A drone's backup battery is strapped against the flat back wall of its cage. Between wall and pack there is a 4 mm gap to fill, so that the pack neither rattles nor rubs through its wrapping.

The pack's face is 224 mm long and 163 mm high. Two 25 mm straps pull it to the wall, 60 mm either side of the middle, passing close above and below the pack. Its leads leave through a window in the wall, 64 by 36 mm, centred 50 mm above the middle of the pack's face. Two steel screw heads, 7.6 mm across, stand 2.2 mm out of the wall behind the pack, 102 mm either side of the middle and 70 mm below it. The pack must not touch them.

The part must stay in place when the pack is taken out. 200 a year.

Closed-cell polyethylene foam sheet 4 mm thick fills the gap, spreads the straps' pull and damps vibration. It must be firm, for the pack meets the screw heads once the foam gives 1.8 mm. Two straps drawn to 100 N press the pack back with 4 × 100 = 400 N, under 20 kPa on the pad; this foam takes about 40 kPa to give a quarter of its thickness, 1 mm. A soft open-cell foam would not do. It is laser-cut, so the window costs nothing extra and no cutting die is needed for 200 a year.

The pad is 180 mm long. The straps' outer edges lie 72.5 mm from the middle, so the pad reaches 17.5 mm past them and the pack is backed wherever it is pulled. Its ends stop 8.2 mm short of the screw heads. Its height is 159 mm, 2 mm short of the pack at top and bottom, which keeps the foam out of the straps' way.

The window matches the wall's, 64 × 36 mm with 10 mm corners, 50 mm above centre, so the leads bend round no extra edge. Common glues hold polyethylene poorly, so the sheet is bought with a self-adhesive back. This bonds the pad to the wall, and it stays there when the pack comes out.

The part in OpenSCAD (millimetres):

```openscad
// Battery pad.

$fn = 96;

PANEL_T = 2;
CAGE_FLOOR_Z = 104;
BATTERY = [90, 224, 163];
PAD_T = 4;
PAD_L = 180;
BELT_T = 1.5;
LEAD_Z = 30;
BATTERY_Z = -CAGE_FLOOR_Z + PANEL_T / 2 + BELT_T;

module rounded_rectangle(width, height, radius) {
    offset(r = radius)
        square([width - 2 * radius, height - 2 * radius], center = true);
}

module windows(width, height, radius, points) {
    for (p = points)
        translate(p)
            rounded_rectangle(width, height, radius);
}

module pad() {
    linear_extrude(height = PAD_T)
        difference() {
            rounded_rectangle(PAD_L, BATTERY[2] - 4, 6);
            windows(64, 36, 10, [[0, LEAD_Z - BATTERY_Z - BATTERY[2] / 2]]);
        }
}

pad();
```
